- Job: closes the round opening over a joint drive on a walking suit, and comes off for service. It is the suit's outermost point, so it takes the knocks: 150 N against a door frame.
- Datum: joint axis, z outward.
- Seat: a flat ring on the housing at z = 52.5, radius 36 to 39.5.
- Catch: a skirt of inner radius 36 with its lower edge at z = 43, missing from -45° to 45°, where leads pass. Seat and skirt belong to the housing's cover, which unscrews and lifts off outward with the cap on it; the skirt's edge is then within reach from inside.
- Notch in the seat at 180°: 5.5 wide, 1.25 deep, out to radius 38.
- Below: a metal end plate of radius 33.5, top at z = 52.4, solid around 90° and 270°; a fixed tray out to radius 19.4, top at z = 55; a turning drum of radius 8.5, top at z = 54.6, which must not be touched.
- Leads cross the plate toward 0° and 180°. One of them, 1.2 mm thick, runs on over the plate from 180° past 90° to 0°, at radius 24.
- Outside, stay below z = 62.
- 200 a year.

A knock must end on metal, not on the drum. The middle is therefore 2.9 mm thick, with its underside 1.0 mm above the drum. Two ribs at radius 19.8 to 22 reach down to 0.25 mm over the end plate, so they land first. Each spans 100°, centred on 90° and 270°, which leaves the leads' ways toward 0° and 180° open; the lead at radius 24 runs round outside the rib, 1.4 mm clear of it. Further out the skin is 1.5 mm, and a bevel 5 mm wide lets the cap glance off a door frame.

Sintered PA12 suits the hooks as well as the number. Four of them, 8 mm wide and 1.1 mm thick, bend 0.8 mm over the 9.8 mm that stands free below the rim: 1.5 x 1.1 x 0.8 / 9.8² is 1.4 % strain. A ramp at the root of each barb takes up the skirt's tolerance.

The 5 mm lug at 180° allows one position only, and so keeps the hooks out of the skirt's gap. The cap is printed show face down and painted.

The model, in build123d:

```python
"""Cap."""

import math
from build123d import *

DECK_Z, DECK_R = 52.5, 39.5  # the flat that the cap sits on
CAP_TOP, CAP_SKIN, CAP_BEVEL = 58.5, 1.5, (5, 3.5)  # the bevel's width and height
CAP_CEILING, RIB_RADII, RIB_ARC = 55.6, (19.8, 22), 100  # the cap's middle is thick, and two ribs take a knock down to the drive's end cap
MOUTH_R, SKIRT_Z = 36, 43  # opening under the cap, and the edge that its hooks catch
HOOK_ANGLES, HOOK_W, HOOK_T, HOOK_BARB = (70, 150, 210, 290), 8, 1.1, 0.8
CAP_KEY = (37.8, 5, 1)  # a lug under the cap's rim lies in a notch of the deck: outer radius, width, depth
PRINT_GAP, PILOT_GAP = 0.25, 0.15  # under the ribs and at the barbs, and between the hooks and the opening
END_CAP_TOP = 52.4


def sin(degrees):
    return math.sin(math.radians(degrees))


def cos(degrees):
    return math.cos(math.radians(degrees))


def tan(degrees):
    return math.tan(math.radians(degrees))


def polar(radius, angle, z=0):
    return Vector(radius * cos(angle), radius * sin(angle), z)


def leftward(way):
    return Vector(-way.Y, way.X)


def legs_of(corners):
    points = [Vector(*c[:2]) for c in corners]
    return points, [(b - a).normalized() for a, b in zip(points, points[1:])]


def stretches(corners):
    """The straights and bends of a course, as (start, way, length, angle, radius); a bend to the left is positive."""
    points, ways = legs_of(corners)
    found, here = [], points[0]
    for k, (u, v) in enumerate(zip(ways, ways[1:]), 1):
        radius, angle = corners[k][2], math.degrees(math.atan2(u.cross(v).Z, u.dot(v)))
        cut = radius * tan(abs(angle) / 2)
        straight = (points[k] - here).dot(u) - cut
        assert straight > -1e-6, f"the bend at {corners[k]} has no room"
        start, way = here + u * straight, u
        if straight > 1e-6:
            found.append((here, u, straight, 0, 0))
        elif found and abs(found[-1][4] - radius) < 1e-6 and found[-1][3] * angle > 0:
            start, way, _, before, _ = found.pop()
            angle += before
        if radius:
            found.append((start, way, radius * math.radians(abs(angle)), angle, radius))
        here = points[k] + v * cut
    return found + [(here, ways[-1], (points[-1] - here).length, 0, 0)]


def along(stretch, share):
    """Point and direction at that share of a stretch."""
    start, way, length, angle, radius = stretch
    if not angle:
        return start + way * length * share, way
    inward = leftward(way) * math.copysign(radius, angle)
    return start + inward - inward.rotate(Axis.Z, angle * share), way.rotate(Axis.Z, angle * share)


def edges_of(corners):
    return [Edge.make_three_point_arc(*(along(s, t)[0] for t in (0, 0.5, 1))) if s[3] else Edge.make_line(s[0], along(s, 1)[0]) for s in stretches(corners)]


def between(one, other=None):
    """The face between two courses that run the same way, or inside one that a straight closes."""
    other = other or [one[0], one[-1]]
    ends = [Edge.make_line(one[k][:2], other[k][:2]) for k in (0, -1) if one[k][:2] != other[k][:2]]
    face = Face(Wire(edges_of(one) + edges_of(other) + ends))
    return face if face.normal_at().Z > 0 else -face


def sector(radii, start, end):
    with BuildSketch() as plan:
        Circle(radii[1])
        Circle(radii[0], mode=Mode.SUBTRACT)
        Polygon((0, 0), *[polar(2 * radii[1], start + (end - start) * k / 2) for k in range(3)], align=None, mode=Mode.INTERSECT)
    return plan.sketch


hook, catch = MOUTH_R - PILOT_GAP, SKIRT_Z - 0.05 - PRINT_GAP
crown, shoulder, root = DECK_R - CAP_BEVEL[0], CAP_TOP - CAP_BEVEL[1], CAP_TOP - 2
with BuildPart() as cap:
    with BuildSketch(Plane.XZ):
        add(between([(0, CAP_TOP), (crown, CAP_TOP, 5), (DECK_R, shoulder, 2), (DECK_R, DECK_Z, 0), (hook, DECK_Z, 0), (hook, shoulder, 0), (crown - CAP_SKIN, CAP_TOP - CAP_SKIN, 0),
                     (RIB_RADII[1] + 2 * CAP_SKIN, CAP_TOP - CAP_SKIN, 0), (RIB_RADII[1], CAP_CEILING, 0), (0, CAP_CEILING)]))
    revolve(axis=Axis.Z)
    with BuildSketch(Plane.XY.offset(CAP_CEILING)):  # the leads pass between the ribs, and one runs round outside
        for middle in (90, 270):
            add(sector(RIB_RADII, middle - RIB_ARC / 2, middle + RIB_ARC / 2))
    extrude(amount=END_CAP_TOP + PRINT_GAP - CAP_CEILING)
    for angle in HOOK_ANGLES:  # a ramp at the root of each barb takes up the skirt's tolerance; the hooks are freed from inside the cover
        span = math.degrees(HOOK_W / hook)
        with BuildSketch(Plane.XZ.rotated((0, 0, angle - span / 2))):
            Polygon((hook - HOOK_T, root), (hook - HOOK_T, catch - 2.6), (hook - 0.3, catch - 2.6), (MOUTH_R + HOOK_BARB, catch - 0.4), (MOUTH_R + HOOK_BARB, catch),
                    (MOUTH_R + PRINT_GAP, catch), (hook, catch + PRINT_GAP + PILOT_GAP), (hook, root), align=None)
        revolve(axis=Axis.Z, revolution_arc=span)
    with Locations((-CAP_KEY[0], 0, DECK_Z)):  # the lug lets it seat one way only, and keeps the hooks from the leads
        Box(CAP_KEY[0] - MOUTH_R, *CAP_KEY[1:], align=(Align.MIN, Align.CENTER, Align.MAX))

result = cap.part
```
